- Passes a wrist drive round a robot's elbow: one belt arrives from the upper arm, another leaves along the forearm, at the same speed.
- Datum: the wheel's inner bearing face, z = 0; z grows outward.
- Bearings, 17 × 26 × 5 mm: z = 0 to 5 and 15.5 to 20.5.
- Belts: round-tooth, 3 mm pitch, 9 mm wide, with their middles at z = 4.85 and 15.25. The wheels at their far ends have 40 teeth.
- The inner belt needs guiding on both edges. A steel ring, 0.76 mm thick, 30.1 mm bore and 41.2 mm outside, lies against the inner end for this, and must stay on for good.
- Room: a pulley's rim at z = −1.45, with a hub 25 mm across up to z = −0.5 and 19.8 mm across up to z = 0; a plate at z = 21.7.
- Peak torque 5 N m, at up to 92 rpm.
- 240 a year.

Equal speed means equal wheels, so both toothed faces have 40 teeth and stand on one body. The pitch radius is 19.1 mm; at 5 N m each belt pulls 262 N. I turn the body from 6061 and cut the grooves along it. That leaves 4.4 mm between groove bottom and bearing seat.

The belts run 1.4 mm apart. A rim 1 mm thick and 41.2 mm across stands between them and guides both.

A second fixed rim at the inner end would block the groove cutter, so the loose steel ring goes there. It sits on a thin collar, 30 mm outside and 27 mm inside, whose edge is rolled over to 31.2 mm to hold it. The collar ends at z = −1.06, clear of the pulley's rim, and the pulley's hub fits inside it.

Each bearing has a seat 5 mm deep. The 23.5 mm bore between them touches the outer rings only.

The part in CadQuery (millimetres):

```python
"""Elbow idler."""

from math import pi
import cadquery as cq

STRIP = 0.76
LEAD_IN = 0.3
BEARING_PRESS = 0.01
SEAT_6803 = 26 - BEARING_PRESS
OUTER_ABUTMENT = 23.5
FINE = (3, 9, 0.8, 0.38, 1.9, 1.28, 0.35)
WRIST_TEETH = 40
IDLER_IN = 8.75
IDLER_L = 20.5
INNER_BELT = 13.6
OUTER_BELT = 24
IDLER_SPIGOT, IDLER_STAKE = (27, 30), (31.2, 0.3)  # the rim that carries an idler's inner flange, and its head as rolled over


def turned(*points):
    """A round piece, from the (diameter, z) corners of its half section."""
    outline = [(d / 2, z) for d, z in points]
    return cq.Workplane("XZ").polyline(outline).close().revolve(360, (0, 0), (0, 1))


IDLER_STEP = (INNER_BELT + OUTER_BELT) / 2 - IDLER_IN


def pitch_radius(belt, teeth):
    return belt[0] * teeth / (2 * pi)


def toothed(belt, teeth):
    """The outline of a pulley for round-tooth belts; the lips of its grooves are rounded, so that the teeth roll in and out."""
    outside, (groove, depth, lip) = pitch_radius(belt, teeth) - belt[3], belt[4:]
    return (
        cq.Sketch()
        .circle(outside)
        .parray(outside - depth + groove / 2, 0, 360, teeth)
        .circle(groove / 2, mode="s")
        .reset()
        .vertices()
        .fillet(lip)
        .reset()
    )


step, (bore, spigot), (head, high) = IDLER_STEP, IDLER_SPIGOT, IDLER_STAKE
end = -STRIP - high
outline = toothed(FINE, WRIST_TEETH)

inner = cq.Workplane("XY").placeSketch(outline).extrude(step - 0.5)
outer = (
    cq.Workplane("XY", origin=(0, 0, step + 0.5))
    .placeSketch(outline)
    .extrude(IDLER_L - step - 0.5)
)
flange = (
    cq.Workplane("XY", origin=(0, 0, step - 0.5))
    .circle(pitch_radius(FINE, WRIST_TEETH) + 1.5)
    .extrude(1)
)

# a bored seat with its lead-in at each end
hollow = turned(
    (0, 0),
    (SEAT_6803 + 2 * LEAD_IN, 0),
    (SEAT_6803, LEAD_IN),
    (SEAT_6803, 5),
    (OUTER_ABUTMENT, 5),
    (OUTER_ABUTMENT, IDLER_L - 5),
    (SEAT_6803, IDLER_L - 5),
    (SEAT_6803, IDLER_L - LEAD_IN),
    (SEAT_6803 + 2 * LEAD_IN, IDLER_L),
    (0, IDLER_L),
)
rim = turned(
    (bore, end),
    (bore, 0),
    (spigot, 0),
    (spigot, -STRIP),
    (head, -STRIP),
    (head, end),
)

result = inner.union(flange).union(outer).cut(hollow).union(rim)
```
